Four seats seal and carry the floating ball of a three-way valve. We need 20,000 a year. Distances run from the ball's centre along the port's axis.

- Ball: 54 mm, polished, with a 25 mm bore whose mouths are rounded to R1. The seat mustn't narrow that bore.
- Pocket: 38 mm wide from 21 mm out to a step at 25.6 mm, then 35 mm wide to a floor at 27 mm. The floor has a 25 mm hole, except in one blind pocket.
- An O-ring of 30 mm bore and 2 mm cord sits in the pocket behind the seat. It must press the seat on the ball and follow its wear, with about 25% squeeze.
- Line pressure of 40 bar pushes the ball onto the seat of the shut port.
- 400,000 quarter turns of the ball, without lubricant.
- Water, oils and cleaning liquids, -10 to 120 °C.

PTFE slides dry on the polished ball and resists all the liquids named. The seat is a ring that a lathe can finish from its two faces, so I turn it from tube.

The front is hollowed to the ball's own 27 mm radius and touches it from 26 to 34 mm diameter. The 26 mm bore stays outside the ball's passage.

Behind, a 29.6 mm spigot carries the O-ring. The seat's step lies at 25.5 mm, so the 2 mm cord has 1.5 mm of room, a squeeze of 25%. Spigot and step both stand 0.1 mm off the pocket. The cord alone therefore presses the seat on the ball until line pressure pushes it home.

Then both faces land together and spare the O-ring. At 40 bar the ball pushes with up to 4 x π/4 x 33.9² = 3,600 N. Over 288 mm² of backing that is 12.5 MPa, on PTFE that the pocket confines.

Plain PTFE won't last 400,000 turns at 40 bar. A side port's seat bears those 3,600 N for about 30° of each turn, which is 13 mm of sliding, or 5.2 km in all. Dry, plain PTFE loses roughly 0.0001 mm³ per newton and metre, so 1,900 mm³ would go from 374 mm² of contact. That is 5 mm, and the seat is only 3.2 mm thick at its bore. I therefore take PTFE filled with 25% carbon, which wears about a hundred times less: some 0.05 mm. The O-ring follows that: its room grows to 1.55 mm, which leaves a squeeze of 22.5%.

CAD program (build123d, mm):

```python
"""Seat, turned from PTFE filled with 25% carbon."""

from build123d import *

MOUTH = 0.3
BALL_D = 54
SEAT_D, SEAT_BORE = 38, 26
SEAT_SPIGOT = 29.6
SEAT_FLOAT = 0.1
POCKET_AT, POCKET_STEP, POCKET_FLOOR = 21, 25.6, 27  # the pockets house the whole seat
PLAY = 0.1
CUT = Mode.SUBTRACT


def turned(*corners):
    """A solid of revolution about Z through (diameter, z) or (diameter, z, fillet radius)."""
    with BuildPart() as solid:
        with BuildSketch(Plane.XZ) as section:
            Polygon(*[(d / 2, z) for d, z, *_ in corners], align=None)
            for d, z, r in (c for c in corners if len(c) == 3):
                fillet(section.vertices().sort_by_distance((d / 2, z, 0))[0], r)
        revolve(axis=Axis.Z)
    return solid.part


SEAT_OUTLINE = [(SEAT_SPIGOT, POCKET_FLOOR - SEAT_FLOAT), (SEAT_SPIGOT, POCKET_STEP - SEAT_FLOAT),
                (SEAT_D - PLAY - 2 * MOUTH, POCKET_STEP - SEAT_FLOAT), (SEAT_D - PLAY, POCKET_STEP - SEAT_FLOAT - MOUTH)]

with BuildPart() as seat:
    add(turned((SEAT_BORE, POCKET_AT), (SEAT_BORE, POCKET_FLOOR - SEAT_FLOAT), *SEAT_OUTLINE, (SEAT_D - PLAY, POCKET_AT)))
    Sphere(BALL_D / 2, mode=CUT)

result = seat.part
```
